Users set a Bunsen burner's flame by covering or uncovering the air ports in its tube. This part does the covering, and must stay where fingers leave it.

- Tube: 12.5 mm outside, within 0.05 mm, anodised; the skin must not be scraped.
- Ports: four, 3.6 x 15.5 mm with round ends, 90 degrees apart, from 5.75 to 21.25 mm above the boss that the part rests on (the datum).
- The burner's head, 14.5 mm across, begins 93.5 mm up and is fitted afterwards.
- Open to shut within 60 degrees. Open, it must leave at least 110 mm2 of port.
- Torque 15 to 45 N mm, not growing when pinched; friction is about 0.3.
- It may warm to 70 C and is wiped with ethanol.
- 20,000 a year.

Holding and covering are separate jobs here. A loose curl covers the ports, and one spring tongue holds the setting, so a pinch clear of the tongue adds little drag.

The part is stamped from 0.76 mm spring steel and curled to 12.7 mm inside, 26 mm high. Three slots match the ports and open 159 mm2. The seam is the fourth, though the tongue fills most of it. Turned 45 degrees, the lands lap each port by 1.2 mm a side.

The tongue is 2 mm wide and 10.5 mm long, freed by a 1.2 mm slit. Its tip bears 25 mm up, above the ports, so it can't drop into one. Drawn free, the tip lies 0.5 mm inside the tube's skin; once the play is taken up it is sprung 0.4 mm. I estimate 8.4 N, so 2 x 8.4 x 6.25 x 0.3 = 32 N mm, to be measured. The knee slants 45 degrees, which turns the tip to face the tube and keeps its corners off the anodising.

The part in FreeCAD (millimetres):

```python
"""Air collar. The seam lies on +x."""

from math import atan2, cos, degrees, radians, sin, sqrt, tan
import FreeCAD as App
import Part
from FreeCAD import Vector

BOSS_Z = 39.5
TUBE_D = 12.5
PORTS = 4
PORT_W = 3.6
PORT_L = 15.5
PORT_Z = 53
COLLAR_L, COLLAR_T, COLLAR_PLAY, CORNER = 26, 0.76, 0.2, 3
COLLAR_R = (TUBE_D + COLLAR_PLAY) / 2
SEAM = 33  # degrees, as wide as a slot, so that all four lands stay whole
TONGUE_W, TONGUE_KNEE, TONGUE_TIP, SLIT_W, SLIT_L = 2, 21, 25, 1.2, 11.5  # its tip bears on the tube above the ports, so it can't drop into one
TONGUE_PRESS = 0.5  # the tongue is drawn free, with its tip this far inside the tube's skin
KNEE_SLANT, KNEE_R = 45, 4  # the slanted knee turns the tip to face the tube, so that its middle bears and no corner scrapes
TONGUE_DIP = COLLAR_R - sqrt((TUBE_D / 2 - TONGUE_PRESS) ** 2 - (TONGUE_W / 2) ** 2)
TONGUE_LEAN = degrees(atan2(TONGUE_DIP, (TONGUE_TIP - TONGUE_KNEE) * cos(radians(KNEE_SLANT))))
NEUTRAL_R = COLLAR_R + COLLAR_T / 2
TONGUE_AT = degrees(SLIT_W / NEUTRAL_R) - SEAM / 2  # from the seam's middle; here the curl ends and the strip runs on flat
WRAP = 360 - SEAM / 2 + TONGUE_AT

O, Z = Vector(0, 0, 0), Vector(0, 0, 1)
YZ = App.Rotation(Vector(1, 1, 1), 120)  # lays x along y, y along z and z along x


def slot(start, length, width, depth):
    """An upright slot with its middle at start, running depth along +x."""
    r, h = width / 2, (length - width) / 2
    a, b = start + Vector(0, r, -h), start + Vector(0, r, h)
    c, d = start + Vector(0, -r, h), start + Vector(0, -r, -h)
    edges = [
        Part.LineSegment(a, b),
        Part.Arc(b, start + Vector(0, 0, h + r), c),
        Part.LineSegment(c, d),
        Part.Arc(d, start + Vector(0, 0, -h - r), a),
    ]
    return Part.Face(Part.Wire([e.toShape() for e in edges])).extrude(Vector(depth, 0, 0))


def ports(height, places):
    """Slots at those of the four places about the axis, with their middles at that height."""
    port = slot(Vector(TUBE_D / 4, 0, height), PORT_L, PORT_W, TUBE_D / 2)
    return [port.rotated(O, Z, k * 360 / PORTS) for k in places]


def tongue():
    """The collar's spring tongue: x across it, y up the collar, and z = 0 its inner face."""
    lean = radians(TONGUE_LEAN)
    bend = -KNEE_R * tan(lean / 2)  # where the knee's arc begins

    def skin(r):
        """Points along one face of the strip, whose knee has radius r."""
        t = r - KNEE_R
        arc = [Vector(bend + r * sin(a), r * cos(a) - KNEE_R, -COLLAR_L) for a in (0, lean / 2, lean)]
        tip = Vector(COLLAR_L + t * sin(lean), -COLLAR_L * tan(lean) + t * cos(lean), -COLLAR_L)
        return [Vector(-COLLAR_L, t, -COLLAR_L)] + arc + [tip]

    p, q = skin(KNEE_R), skin(KNEE_R + COLLAR_T)
    edges = [
        Part.LineSegment(p[0], p[1]),
        Part.Arc(p[1], p[2], p[3]),
        Part.LineSegment(p[3], p[4]),
        Part.LineSegment(p[4], q[4]),
        Part.LineSegment(q[4], q[3]),
        Part.Arc(q[3], q[2], q[1]),
        Part.LineSegment(q[1], q[0]),
        Part.LineSegment(q[0], p[0]),
    ]
    leaf = Part.Face(Part.Wire([e.toShape() for e in edges])).extrude(Vector(0, 0, 2 * COLLAR_L))
    knee = App.Placement(Vector(TONGUE_W / 2, TONGUE_KNEE, 0), App.Rotation(Z, -KNEE_SLANT) * YZ)
    leaf = leaf.transformed(knee.toMatrix())
    return leaf.common(Part.makeBox(TONGUE_W, TONGUE_TIP, COLLAR_R, Vector(0, 0, -COLLAR_R / 2)))


collar = Part.makeCylinder(COLLAR_R + COLLAR_T, COLLAR_L, O, Z, WRAP)
collar = collar.cut(Part.makeCylinder(COLLAR_R, COLLAR_L))
collar = collar.rotated(O, Z, SEAM / 2)
for port in ports(PORT_Z - BOSS_Z, range(1, PORTS)):
    collar = collar.cut(port)

# the free end's corners are cut back
inside = COLLAR_R - 2 * COLLAR_T
for z in (0, COLLAR_L):
    corner = Part.Face(Part.makePolygon([
        Vector(inside, CORNER, z),
        Vector(inside, 0, z + CORNER),
        Vector(inside, -CORNER, z),
        Vector(inside, 0, z - CORNER),
        Vector(inside, CORNER, z),
    ])).extrude(Vector(4 * COLLAR_T, 0, 0))
    collar = collar.cut(corner.rotated(O, Z, SEAM / 2))

# slit, and the tongue beside it
slit = slot(Vector(inside, -SLIT_W / 2, COLLAR_L), 2 * SLIT_L, SLIT_W, 4 * COLLAR_T)
collar = collar.cut(slit.rotated(O, Z, TONGUE_AT))
turn = App.Rotation(Z, TONGUE_AT)
flat = App.Placement(turn.multVec(Vector(COLLAR_R, 0, 0)), turn * YZ)
collar = collar.fuse(tongue().transformed(flat.toMatrix())).removeSplitter()

result = collar
Part.show(result)
```
